A pressure switch hangs beside a turret on a sheet bracket, and the bracket's tab needs something firm to be bolted to. This part provides it from the turret's bearing plate. Datum: turret axis, z = 0 on the plate's top.

- Plate: M3 threads at (±27.5, -66.8); its front edge is a flat at y -76.
- Bracket tab: its back lies in the plane y = -82, with M3 screws at x -66 and -58, z -5.8. They go on through this part into a loose nut plate, 4 thick, behind it.
- A grease nipple in the plate's edge, at x 6 and z -11.5, stands out to y -78.5 and must stay in reach. Below it the turret's base, with its top at z -15, runs out to y -84.5.
- The rotor, 53 in radius, turns just above the plate.
- A hand may push the tab towards the axis with 50 N.
- Clean room air, no flaking coating.
- 120 a year.

Two faces at right angles have to be joined, one on the plate and one for the tab. A bent strip does that in one piece. Stainless 304, 2 mm thick, needs no coating.

The flat leg lies on the plate from y -62.5 to -82, more than 9 clear of the rotor. The other leg turns down in front of the plate's edge and ends at z -9.5. That is level with the top of the nipple's 4 mm mouth, and the base lies 3.5 below the nipple's middle, so a grease gun reaches it only with a needle nozzle, at most 3.5 thick over its last 10 mm. The strip is 148.5 long.

The push of 50 N acts 34.5 beyond the nearer plate screw. In the flat leg, 19.5 wide, that gives about 14 MPa, and the twist adds some 9 MPa of shear, so 2 mm is ample.

The tab's holes end about 2 mm from the bend. Cut before bending they would be pulled oval, so they are drilled afterwards.

The model, in CadQuery:

```python
"""Switch rail."""

import cadquery as cq

CLEARANCE = {2: 2.4, 2.5: 2.9, 3: 3.4, 4: 4.5, 5: 5.5, 6: 6.6}
PLATE_Z = 90
PLATE_PIN = (66.8, 27.5)
SHEET, SHEET_BEND = 2, 2
RAIL_LEFT, RAIL_RIGHT, RAIL_BACK, RAIL_FRONT, RAIL_FOOT = -73.5, 75, -62.5, -82, 80.5
RAIL_SCREW_X, RAIL_SCREW_Z = (-66, -58), 84.2

top, foot = SHEET, RAIL_FOOT - PLATE_Z
bend = SHEET_BEND + SHEET

rail = (
    cq.Workplane("YZ", origin=(RAIL_LEFT, 0, 0))
    .moveTo(RAIL_BACK, top)
    .lineTo(RAIL_FRONT + bend, top)
    .tangentArcPoint((RAIL_FRONT, top - bend), relative=False)
    .lineTo(RAIL_FRONT, foot)
    .lineTo(RAIL_FRONT + SHEET, foot)
    .lineTo(RAIL_FRONT + SHEET, top - bend)
    .tangentArcPoint((RAIL_FRONT + bend, top - SHEET), relative=False)
    .lineTo(RAIL_BACK, top - SHEET)
    .close()
    .extrude(RAIL_RIGHT - RAIL_LEFT)
)
rail = (
    rail.copyWorkplane(cq.Workplane("XY", origin=(0, 0, top)))
    .pushPoints([(s * PLATE_PIN[1], -PLATE_PIN[0]) for s in (1, -1)])
    .hole(CLEARANCE[3], SHEET)
)
rail = (
    rail.copyWorkplane(cq.Workplane("XZ", origin=(0, RAIL_FRONT, 0)))
    .pushPoints([(x, RAIL_SCREW_Z - PLATE_Z) for x in RAIL_SCREW_X])
    .hole(CLEARANCE[3], SHEET)
)

result = rail
```
